Please design the foot that joins a flexible welding rail to its two holding magnets. We need 2,100 a year.

Measure from the rail's centre line and from the steel plate that it stands on. Above your part lies a bar 116 mm long across the rail and 30 mm wide, its underside 66 mm above the plate. Two M5 screws come down through it at 50 mm each side of centre; nothing below can take a nut.

The magnets are 41.5 mm square, centred 102 mm each side, with their tops 38 mm above the plate. Each has two M4 threads, at 13 mm along and 13 mm across from its centre, on opposite corners. A 16 mm sleeve rises from its middle to a switching knob, which sweeps a 21 mm radius just above your part.

Each magnet lets go at 680 N. The carriage passes 73 mm above the plate. Expect dust and spatter.

The part must step down from 66 mm to 38 mm on both sides and survive a magnet being pulled off. One strip of 5 mm S235, laser cut 42 mm wide and bent four times, does this without welding.

The legs slope at 60 degrees. This leaves the crown flat for about 59 mm each side, just past the bar's end at 58. The feet are flat from 81.2 mm outward, and the magnets begin at 81.25, so both seat fully.

At 680 N the moment at the M5 hole is 680 × 52 = 35,400 N mm. The section left there is 37 × 5 mm, which gives 229 MPa, just under the 235 MPa yield.

The M5 holes are tapped in the crown, since no nut fits. The M4 holes are countersunk because the knob sweeps over them. An 18 mm hole clears the sleeve. Inside bend radii are 5 mm, equal to the thickness. Paint protects the steel.

The part in CadQuery (millimetres):

```python
"""Foot bracket. Built on the underside of its crown."""

from math import radians, tan
import cadquery as cq

METRIC = {2.5: (0.45, 2.9, 4.5, 2), 3: (0.5, 3.4, 5.5, 2.5), 4: (0.7, 4.5, 7, 3), 5: (0.8, 5.5, 8.5, 4), 6: (1, 6.6, 10, 5), 8: (1.25, 9, 13, 6), 10: (1.5, 11, 16, 8)}
strip_z = 94
hole_y = 50
bridge_h = 28
bracket_w, bracket_t, bracket_r, bracket_angle, bracket_crown, bracket_tip, bracket_corner = 42, 5, 5, 60, 65, 123, 5
magnet_h = 24
magnet_cap = 14
magnet_y = 102
magnet_screw = 13
magnet_hole = 18
magnet_top = magnet_h + magnet_cap
bracket_top = strip_z - bridge_h

magnet_screws = [(magnet_screw, -magnet_screw), (-magnet_screw, magnet_screw)]
bracket_drop = bracket_top - bracket_t - magnet_top
bracket_knee = bracket_crown + bracket_drop / tan(radians(bracket_angle))

shift, outer = bracket_t * tan(radians(bracket_angle / 2)), bracket_r + bracket_t
half = [(bracket_crown - shift, 0), (bracket_knee - shift, -bracket_drop), (bracket_tip, -bracket_drop), (bracket_tip, bracket_t - bracket_drop), (bracket_knee, bracket_t - bracket_drop), (bracket_crown, bracket_t)]
bends = [(half[0], bracket_r), (half[1], outer), (half[4], bracket_r), (half[5], outer)]

bracket = (
    cq.Workplane("YZ")
    .polyline(half + [(-y, z) for y, z in half[::-1]])
    .close()
    .extrude(bracket_w / 2, both=True)
    .edges("|Z")
    .fillet(bracket_corner)
)
for (y, z), r in bends:
    bracket = bracket.edges(
        cq.selectors.NearestToPointSelector((0, y, z)) + cq.selectors.NearestToPointSelector((0, -y, z))
    ).fillet(r)

crown = cq.Workplane("XY", origin=(0, 0, bracket_t))
foot = cq.Workplane("XY", origin=(0, 0, bracket_t - bracket_drop))
screw_d = METRIC[4][1]

bracket = (
    bracket.copyWorkplane(crown)
    .pushPoints([(0, -hole_y), (0, hole_y)])
    .hole(5)
    .copyWorkplane(foot)
    .pushPoints([(0, -magnet_y), (0, magnet_y)])
    .hole(magnet_hole)
    .copyWorkplane(foot)
    .pushPoints([(u, y + v) for y in (-magnet_y, magnet_y) for u, v in magnet_screws])
    .cskHole(screw_d, 2.24 * 4, 90)  # sunk, since the magnet's knob swings over them
)

result = bracket
```
